- Keeps a tug on either of two cords from reaching the terminals of a metal-cased power supply.
- Mounting: the supply's flat side, 50 mm high, with two M4 threads 25 mm apart, one above the other, and 5.5 mm deep.
- Cords: a 230 V mains cord and a 36 V feed, both sheathed and 7.2 mm in diameter. They run level along the case, between the screws.
- Datum: midway between the screws, on the case.
- A foot caught in a cord pulls with up to 100 N along it.
- Sheaths must not be cut, and each cord must be held even if the other is slightly thinner.
- It lies on a dry laboratory floor. Two a year are made.

Each cord gets a groove of its own, so neither depends on the other's thickness. The grooves lie 4.4 mm either side of the middle, 7.2 mm wide and 6.8 mm deep. Two blunt ribs across them stand 0.8 mm proud and squeeze the sheaths from 7.2 to 6 mm. That holds by shape as well as friction, without a sharp edge. The 100 N pull still has to be tested.

The block is 36 × 20 × 13 mm, solid ABS, so it insulates beside the mains cord. It is printed on its back with the grooves up.

Under the screws' heads 8 mm of plastic remains, so an M4 × 12 screw enters the case by 4 mm and cannot bottom in the 5.5 mm thread. The heads sit in pockets below the top face, open to the ends. The two upper edges that run along the cords are bevelled by 4 mm.

The part in FreeCAD (millimetres):

```python
"""Cord clamp. Screwed down on the supply's side, z = 0, with a ribbed groove for each cord along Y."""

import FreeCAD as App
import Part
from FreeCAD import Vector

CLEAR = {3: 3.4, 4: 4.5, 5: 5.5, 6: 6.6, 8: 9}
CORD = 7.2
SUPPLY_HOLES_APART = (150, 25)
CLAMP_L, CLAMP_W, CLAMP_H, CLAMP_BEVEL = 36, 20, 13, 4  # one bar on two of those holes grips the mains cord and the feed
CLAMP_CORDS, CLAMP_GROOVE, CLAMP_RIB, CLAMP_RIBS = (-4.4, 4.4), 6.8, 0.8, (-5, 5)  # its ribs squeeze a cord to 6
CLAMP_GRIP, CLAMP_HEAD_ROOM = 8, 7.6

x, y = CLAMP_L / 2, -CLAMP_W / 2
profile = Part.makePolygon([
    Vector(-x, y, 0),
    Vector(x, y, 0),
    Vector(x, y, CLAMP_H - CLAMP_BEVEL),
    Vector(x - CLAMP_BEVEL, y, CLAMP_H),
    Vector(-x + CLAMP_BEVEL, y, CLAMP_H),
    Vector(-x, y, CLAMP_H - CLAMP_BEVEL),
    Vector(-x, y, 0),
])
clamp = Part.Face(profile).extrude(Vector(0, CLAMP_W, 0))

r = CORD / 2
for x in CLAMP_CORDS:
    y, z = -CLAMP_W, CLAMP_GROOVE - r
    arc = Part.Arc(Vector(x - r, y, z), Vector(x, y, CLAMP_GROOVE), Vector(x + r, y, z)).toShape()
    sides = Part.makePolygon([
        Vector(x + r, y, z),
        Vector(x + r, y, -CLAMP_GROOVE),
        Vector(x - r, y, -CLAMP_GROOVE),
        Vector(x - r, y, z),
    ])
    groove = Part.Face(Part.Wire([arc] + sides.Edges))
    clamp = clamp.cut(groove.extrude(Vector(0, 2 * CLAMP_W, 0)))

ribs = []
x, z = CLAMP_CORDS[1] + CORD / 2, CLAMP_GROOVE - CLAMP_RIB
for y in CLAMP_RIBS:
    profile = Part.makePolygon([
        Vector(-x, y - 0.5, z),
        Vector(-x, y + 0.5, z),
        Vector(-x, y + 0.5 + 2 * CLAMP_RIB, z + 2 * CLAMP_RIB),
        Vector(-x, y - 0.5 - 2 * CLAMP_RIB, z + 2 * CLAMP_RIB),
        Vector(-x, y - 0.5, z),
    ])
    ribs.append(Part.Face(profile).extrude(Vector(2 * x, 0, 0)))
clamp = clamp.multiFuse(ribs).removeSplitter()

r = CLAMP_HEAD_ROOM / 2
for side in (-1, 1):
    x, end, z = side * SUPPLY_HOLES_APART[1] / 2, side * CLAMP_L, CLAMP_GRIP
    # room for the screws' heads, open to the ends
    arc = Part.Arc(Vector(x, -r, z), Vector(x - side * r, 0, z), Vector(x, r, z)).toShape()
    sides = Part.makePolygon([
        Vector(x, r, z),
        Vector(end, r, z),
        Vector(end, -r, z),
        Vector(x, -r, z),
    ])
    room = Part.Face(Part.Wire([arc] + sides.Edges))
    clamp = clamp.cut(room.extrude(Vector(0, 0, CLAMP_H)))
    clamp = clamp.cut(Part.makeCylinder(CLEAR[4] / 2, CLAMP_H + 2, Vector(x, 0, -1)))

result = clamp.removeSplitter()
Part.show(result)
```
